The middle of a rangetop's front gets a name plate, 4,000 a year. It should look like a solid piece of dark metal and offer a flat field of at least 80 x 25 mm for a printed name.

Datum is the plate's centre on the panel's face. The panel is 1 mm sheet with two 3.4 mm holes at x = ±35 on the centre line. Bezels begin 120 mm to either side. The panel is flat from 42 mm below the centre to 67 mm above. Behind it 30 mm are free, and a hand can reach in before the case is closed.

No fixing may show from the front. The plate is wiped daily with kitchen cleaner and gets warm, so glue alone is not trusted.

A zinc die casting gives crisp edges, real weight and its own fixings in one shot. Plated in black nickel, it stands up to cleaners.

The plate is 103 x 43 mm and 4 mm thick. Its edges rise 1 mm, then slope in by 4.5 mm all round, which makes it look thicker than it is and leaves a flat field of 94 x 34 mm for the name.

The back is hollowed by 2 mm, so the wall is about 2 mm everywhere. That saves zinc and avoids sink marks on the face.

Two studs stand on the back at x = ±35 and reach 6 mm past it. They taper from 3.2 to 2.8 mm, so they leave the die easily and enter the 3.4 mm holes. Behind the 1 mm panel 5 mm of stud remain for push-on spring clips, put on by hand from inside.

The part in FreeCAD (millimetres):

```python
"""Badge."""

import FreeCAD as App
import Part
from FreeCAD import Vector

BADGE_W = 103
BADGE_H = 43
BADGE_T = 4
BADGE_BEVEL = 4.5
BADGE_STUD, BADGE_STUD_D, BADGE_STUD_L = 35, 3, 6


def rect(w, h, z):
    x, y = w / 2, h / 2
    return Part.makePolygon([
        Vector(-x, -y, z),
        Vector(x, -y, z),
        Vector(x, y, z),
        Vector(-x, y, z),
        Vector(-x, -y, z),
    ])


body = Part.makeLoft(
    [
        rect(BADGE_W, BADGE_H, 0),
        rect(BADGE_W - 2 * 0.05, BADGE_H - 2 * 0.05, 1),
        rect(BADGE_W - 2 * BADGE_BEVEL, BADGE_H - 2 * BADGE_BEVEL, BADGE_T),
    ],
    True,
    True,
)

# hollow back and studs
depth = 2
radius = 4
hx, hy = (BADGE_W - 6) / 2, (BADGE_H - 6) / 2
cx, cy = hx - radius, hy - radius

# 45 degree walls: two crossing trapezoid bars and a quarter cone in each corner
bar_x = Part.Face(Part.makePolygon([
    Vector(-cx, -hy, 0),
    Vector(-cx, hy, 0),
    Vector(-cx, hy - depth, depth),
    Vector(-cx, -hy + depth, depth),
    Vector(-cx, -hy, 0),
])).extrude(Vector(2 * cx, 0, 0))
bar_y = Part.Face(Part.makePolygon([
    Vector(-hx, -cy, 0),
    Vector(hx, -cy, 0),
    Vector(hx - depth, -cy, depth),
    Vector(-hx + depth, -cy, depth),
    Vector(-hx, -cy, 0),
])).extrude(Vector(0, 2 * cy, 0))
corners = []
for x, y, angle in [(cx, cy, 0), (-cx, cy, 90), (-cx, -cy, 180), (cx, -cy, 270)]:
    corner = Part.makeCone(radius, radius - depth, depth, Vector(0, 0, 0), Vector(0, 0, 1), 90)
    corner.Placement = App.Placement(Vector(x, y, 0), App.Rotation(Vector(0, 0, 1), angle))
    corners.append(corner)
hollow = bar_x.multiFuse([bar_y] + corners).removeSplitter()

studs = [
    Part.makeCone(
        BADGE_STUD_D / 2 - 0.1,
        BADGE_STUD_D / 2 + 0.1,
        BADGE_STUD_L + 2,
        Vector(x, 0, -BADGE_STUD_L),
    )
    for x in (-BADGE_STUD, BADGE_STUD)
]

result = body.cut(hollow).multiFuse(studs)
Part.show(result)
```
